- Carries one guide roller of a lifting mast. The roller runs between the flanges of the neighbouring steel channel.
- Datum: the face of the mast part that carries the pin. That part is 14 or 20 mm thick, with a 25 mm hole; both kinds take the same pin.
- The neighbouring channel's flanges start 7 mm from the datum, and its web is 43 mm away.
- Roller: bore 35 mm, 30 mm wide, 70.8 mm across. Its inner ring's side face is 52 mm across; the turning outer ring begins just outside that.
- Beyond the roller, a side-thrust pad and its shim take 7.5 mm. One countersunk M8 x 20 screw on the axis holds both, and they hold the roller.
- Load: 11.5 kN across the pin, at the roller's middle.
- Eight in a truck, 2,400 a year.

The web is 43 mm away, and the pad stack takes 7.5 mm. A 5 mm collar plus the 30 mm roller ends at 35 mm, which leaves 0.5 mm of side play.

The collar is 48 mm across, so it bears on the inner ring only and can't rub the outer one. The seat is 34.98 mm, and the roller slides on. At the seat's root the load has a lever of 15 mm: 11.5 kN x 15 = 173 N m, or 41 MPa in a 35 mm section. S355 is enough, and it welds well to the mast.

A spigot of 24.8 mm centres the pin in its hole. It is 12 mm long, so it stays inside even the 14 mm wall. The weld at the collar carries the load.

The M8 hole is 20 mm deep and stops short of the seat's root. All surfaces share one axis, so the pin is turned from bar and tapped.

CAD program (CadQuery, mm):

```python
"""Roller pin."""

import cadquery as cq

PIN_COLLAR = 5
TRACK_ROLLER = (35, 70.8, 30)
PIN_SPIGOT = 25


def half_section(*points):
    """The section of a round piece, from pairs of diameter and height."""
    return cq.Workplane("XZ").polyline([(d / 2, z) for d, z in points]).close()


seat, spigot, top = TRACK_ROLLER[0] - 0.02, PIN_SPIGOT - 0.2, PIN_COLLAR + TRACK_ROLLER[2]

result = (
    half_section(
        (0, -12),
        (spigot - 2, -12),
        (spigot, -11),
        (spigot, 0),
        (48, 0),
        (48, PIN_COLLAR),
        (seat, PIN_COLLAR),
        (seat, top - 1),
        (seat - 2, top),
        (0, top),
    )
    .revolve(360, (0, 0, 0), (0, 1, 0))
    .cut(cq.Workplane("XY", origin=(0, 0, top)).circle(8 / 2).extrude(-20))
)
```
